A bundle of five to seven thin bus wires comes up the axis of a robot joint through a 24 mm hole in a circuit board and twists by up to 175° each way as the joint turns. Something has to hold the bundle on the axis above the board, so that no twist reaches the plugs. It stands on two M3 spacers 83 mm apart, symmetrical about the axis, whose tops are 10 mm over the board; it holds a split rubber grommet made for a 15.2 mm bore, and it must fit in a 107 mm round space with the cap 14 mm above the spacers. The wires already have their plugs on when it is fitted, and we need 3,000 a year.

Only the wires' own stiffness loads this piece, so a flat strip is enough. It is laser cut from 1.5 mm 5052 sheet, with no bends and no tooling.

The strip is 8 mm wide and 91 mm long, with a 3.4 mm hole over each spacer. It swells to a 23 mm ring in the middle, which leaves 4 mm of metal round the grommet's 15.2 mm hole. Its narrow shape leaves most of the board open for plugs and fingers.

A closed ring would have to be threaded over the plugs. Instead, a 4 mm slot opens the ring at one side, and the wires go in one after another. The split grommet is then closed round them and pushed home, which also bars their way out through the slot. Flat and low, the bridge leaves over 12 mm below the cap for screw heads and the wires' turn back to the board.

CAD program (FreeCAD, mm):

```python
"""Large cable bridge."""

import FreeCAD as App
import Part
from FreeCAD import Vector
from math import sqrt

CLEARANCE = {2: 2.4, 2.5: 2.9, 3: 3.4, 4: 4.5, 5: 5.5, 6: 6.6, 8: 9}


class Joint:
    """Sizes of a joint, as radii unless named _d. z runs from the seam to the cap, x along the branch."""

    tube_wall, bridge = 0.9, 1.5

    def __init__(j):
        j.bore = j.tube - j.tube_wall


class Large(Joint):
    """J1 to J3."""

    tube = 8.5
    standoff_circle, board_screw = 41.5, (3, 6)


LARGE = Large()


def bridge_outline(j):
    """Holds the bus on the axis over the board, so that no twist reaches the plug. The wires go in from the side."""
    x = j.standoff_circle
    end = j.board_screw[0] + 1  # radius of the slot's ends
    ring = j.bore + 4
    slit = 4 / 2
    neck = sqrt(ring**2 - end**2)  # where the arms meet the ring
    slit_outer = -sqrt(ring**2 - slit**2)
    slit_inner = -sqrt(j.bore**2 - slit**2)
    diagonal = ring / sqrt(2)

    def line(a, b):
        return Part.LineSegment(Vector(*a), Vector(*b)).toShape()

    def arc(a, b, c):
        return Part.Arc(Vector(*a), Vector(*b), Vector(*c)).toShape()

    outline = Part.Wire([
        arc((slit, slit_outer, 0), (diagonal, -diagonal, 0), (neck, -end, 0)),
        line((neck, -end, 0), (x, -end, 0)),
        arc((x, -end, 0), (x + end, 0, 0), (x, end, 0)),
        line((x, end, 0), (neck, end, 0)),
        arc((neck, end, 0), (0, ring, 0), (-neck, end, 0)),
        line((-neck, end, 0), (-x, end, 0)),
        arc((-x, end, 0), (-x - end, 0, 0), (-x, -end, 0)),
        line((-x, -end, 0), (-neck, -end, 0)),
        arc((-neck, -end, 0), (-diagonal, -diagonal, 0), (-slit, slit_outer, 0)),
        line((-slit, slit_outer, 0), (-slit, slit_inner, 0)),
        arc((-slit, slit_inner, 0), (0, j.bore, 0), (slit, slit_inner, 0)),
        line((slit, slit_inner, 0), (slit, slit_outer, 0)),
    ])
    holes = [
        Part.Wire([Part.makeCircle(CLEARANCE[j.board_screw[0]] / 2, Vector(side * x, 0, 0))])
        for side in (1, -1)
    ]
    return Part.makeFace([outline] + holes, "Part::FaceMakerBullseye")


j = LARGE

bridge = bridge_outline(j).extrude(Vector(0, 0, j.bridge))

result = bridge
Part.show(result)
```
